The right-hand support of a dispensing bridge also brings cables up from the base and holds the teaching pendant. Datum: centre of its foot; x right, y rear, z up.

- Deck below and beam foot above, 294.5 mm apart. Both have 6.6 mm holes at x ±6.5, y ±45 and 5 mm reamed holes at x 0, y ±50.
- Cable openings: 20 x 35 mm in the deck at y ±20.5; 18 x 35 mm in the beam at x −1, y 20.5.
- Pendant, on the front face, 56 mm ahead of the datum: a peg with an M4 stud, 6.5 mm long, at x −5, z 231; a rest with 4.5 mm holes at x 0, z 144 and 160.
- Load: 200 N down and 13 N sideways at the top. The top should move less than 0.02 mm.
- Room: the column passes through the base's sheet top, at z 8 to 9.5, in an opening of 34 x 114 mm centred on the datum; the base ends at x 19; a table passes at x −54.
- Needed: 200 a year, in plain view.

Cables inside and a stiff, clean outside call for a hollow section, so I use a 6063 profile, 32 x 112 mm, sawn and then milled and tapped. Two cells of 24 x 37 mm stand over the cable openings, with 4 mm walls beside them.

Sideways is the weak direction. With a second moment of about 215,000 mm⁴, the top moves 13·294.5³/(3·69,000·215,000) = 0.007 mm as a plain cantilever.

The front and rear ends of the section are solid for 17 mm. Four 5 mm bores run through them in the profile itself, so each end needs only M6 threads, 18 mm deep, with no deep drilling. Two pressed dowels at each end fix the position, and the column can be removed and refitted.

The solid front also gives the M4 threads for peg and rest enough depth. A shallow groove runs down each broad side. The column is finished in white paint.

CAD program (build123d, mm):

```python
"""Right column. The left column, drilled for the pendant's peg and rest."""

from build123d import *

PITCH = {3: 0.5, 4: 0.7, 5: 0.8, 6: 1.0, 8: 1.25}
TAP_DRILL = {3: 2.5, 4: 3.3, 5: 4.2, 6: 5.0, 8: 6.8}
DOWEL_D, DOWEL_L, DOWEL_PROUD = 5, 12, 4  # ISO 2338
DOWEL_SEAT = DOWEL_D - 0.02
SHEET = 1.5


def grid(xs, ys):
    return [(x, y) for x in xs for y in ys]


def pair(half, about=0):
    return (about - half, about + half)


TOP_Z = 135
STANDOFF_H = 8
DECK_Z = TOP_Z - SHEET - STANDOFF_H


def datum(origin, x, z):
    return Location(Plane(origin, x_dir=x, z_dir=z))


RIGHT = (1, 0, 0)
REAR = (0, 1, 0)
FRONT = (0, -1, 0)
UP = (0, 0, 1)
DOWN = (0, 0, -1)
BEAM_Y, BEAM_Z = 350, 420
COLUMN_X, COLUMN_Y, COLUMN_W, COLUMN_D, COLUMN_WALL = 291, 59, 32, 112, 4
COLUMN_H = BEAM_Z - DECK_Z
COLUMN_PORTS, COLUMN_THREAD, COLUMN_PINS = grid(pair(6.5), pair(45)), 18, grid((0,), pair(50))
COLUMN_CELLS, COLUMN_CELL_D = pair(20.5), 37
PENDANT_AT, PENDANT_LEAN = (286, 308, 135.5), 11
EYE_Y, EYE_D, PEG_D = 225, 5.5, 5
REST_SCREWS = grid((0,), (144, 160))
PENDANT = Pos(PENDANT_AT) * Rot(90 - PENDANT_LEAN, 0, 0)
RIGHT_COLUMN = Pos(COLUMN_X, BEAM_Y + COLUMN_Y, DECK_Z)
EYE = (RIGHT_COLUMN.inverse() * PENDANT * Pos(0, EYE_Y + EYE_D / 2, 0)).position
PEG_AT = (EYE.X, round(EYE.Z - PEG_D / 2, 2))
BELOW = (Align.CENTER, Align.CENTER, Align.MAX)
CUT = Mode.SUBTRACT


def on(way, level, spots, base=Location()):
    """Places on the face that looks along way; level is its coordinate, spots are the other two."""
    k = [abs(v) for v in way].index(1)
    return [base * datum((*spot[:k], level, *spot[k:]), REAR if k == 0 else RIGHT, way) for spot in spots]


def drill(places, d, depth):
    with Locations(*places):
        Cylinder(d / 2, depth, align=BELOW, mode=CUT)


def tap(places, m, depth):
    """Blind threads; the tap drill goes three pitches further."""
    drill(places, TAP_DRILL[m], depth + 3 * PITCH[m])
    drill(places, m, depth)


def dowel_seats(places):
    drill(places, DOWEL_SEAT, DOWEL_L - DOWEL_PROUD + 2)


def column_section():
    with BuildSketch() as section:
        RectangleRounded(COLUMN_W, COLUMN_D, 2)
        with Locations(*grid((0,), COLUMN_CELLS)):
            RectangleRounded(COLUMN_W - 2 * COLUMN_WALL, COLUMN_CELL_D, 3, mode=CUT)
        with Locations(*grid(pair(COLUMN_W / 2), (0,))):
            Circle(1.5, mode=CUT)
        with Locations(*COLUMN_PORTS):
            Circle(TAP_DRILL[6] / 2, mode=CUT)
    return section.sketch


def make_left_column():
    with BuildPart() as column:
        extrude(column_section(), COLUMN_H)
        drill(on(DOWN, 0, COLUMN_PORTS) + on(UP, COLUMN_H, COLUMN_PORTS), 6, COLUMN_THREAD)
        dowel_seats(on(DOWN, 0, COLUMN_PINS) + on(UP, COLUMN_H, COLUMN_PINS))
    return column.part


with BuildPart() as column:
    add(make_left_column())
    tap(on(FRONT, -COLUMN_D / 2, REST_SCREWS), 4, 9)
    tap(on(FRONT, -COLUMN_D / 2, [PEG_AT]), 4, 8)

result = column.part
```
